A stainless rinsing bowl has a drain trough along its floor, and the trough's front end is open. Close it watertight.

Work from the bowl's axis, x right and y up, angles counterclockwise from the right, seen from the door. The trough's front edge lies in one plane, square to the axis. Its wall is 2.5 thick. The inner face leaves radius 192 at -110° on a tangent, runs straight for 119, then curls with an inner radius of 25 round the point (54.7, -197.6) until it meets the bowl again near -67°.

The bowl's front rim has a neck of radius 197 that ends in the same plane. A flange on the rim, of radius 204, stands 9 in front of that plane. The machine's floor passes 246 below the axis.

Deionised water runs past at up to 17 l/min, without pressure, and the bowl reaches 82 °C. No crevice may rust. 150 a year are needed.

The opening is flat and sees no pressure, so a flat plate will do. It is 316L, which stays free of rust at its welds in deionised water, and 2.5 mm thick like the trough's wall, so that both edges melt evenly. The laser cuts it ready to weld.

I make it a piece of a ring instead of tracing the trough. The inner edge has a radius of 197.1 and lies round the rim's neck with a gap of 0.1 mm, close enough to weld.

The outer edge has a radius of 237. The trough reaches 205.1 + 27.5 = 232.6 from the axis, so at least 4.4 mm of plate stand out as a land for an outside weld. The ends, at -112° and -63°, also pass the trough on both sides.

At 237 the plate stays 9 mm above the machine's floor. Ahead of it, 6.5 mm remain to the rim's flange.

CAD program (build123d, mm):

```python
"""Trough cap."""

from math import cos, radians, sin
from build123d import *

Z = Vector(0, 0, 1)


def polar(radius, angle, about=(0, 0)):
    return (about[0] + radius * cos(radians(angle)), about[1] + radius * sin(radians(angle)))


BOWL_T = 2.5
RIM_NECK = 197
SCOOP_START = -110
SCOOP_LIP = -70


def outline(corners, plane=Plane.XY):
    """A sketch through corners (x, y), (x, y, radius) or (x, y, -chamfer)."""
    with BuildSketch(plane) as sketch:
        Polygon(*[c[:2] for c in corners], align=None)
        for x, y, size in (c for c in corners if len(c) == 3):
            corner = sketch.vertices().sort_by_distance((x, y, 0))[0]
            if size > 0:
                fillet(corner, size)
            else:
                chamfer(corner, -size)
    return sketch.sketch


def oblong(xs, ys, radius=None):
    return [(x, y, radius) if radius else (x, y) for x, y in ((xs[0], ys[0]), (xs[1], ys[0]), (xs[1], ys[1]), (xs[0], ys[1]))]


def sector(radii, angles, ends, about=(0, 0), mode=Mode.ADD):
    """Part of a ring about z."""
    plane = Plane(origin=about, x_dir=polar(1, angles[0]), z_dir=polar(1, angles[0] - 90))
    revolve(outline(oblong(radii, ends), plane), Axis((*about, 0), Z), angles[1] - angles[0], mode=mode)


with BuildPart() as part:
    sector((RIM_NECK + 0.1, 237), (SCOOP_START - 2, SCOOP_LIP + 7), (0, BOWL_T))

result = part.part
```
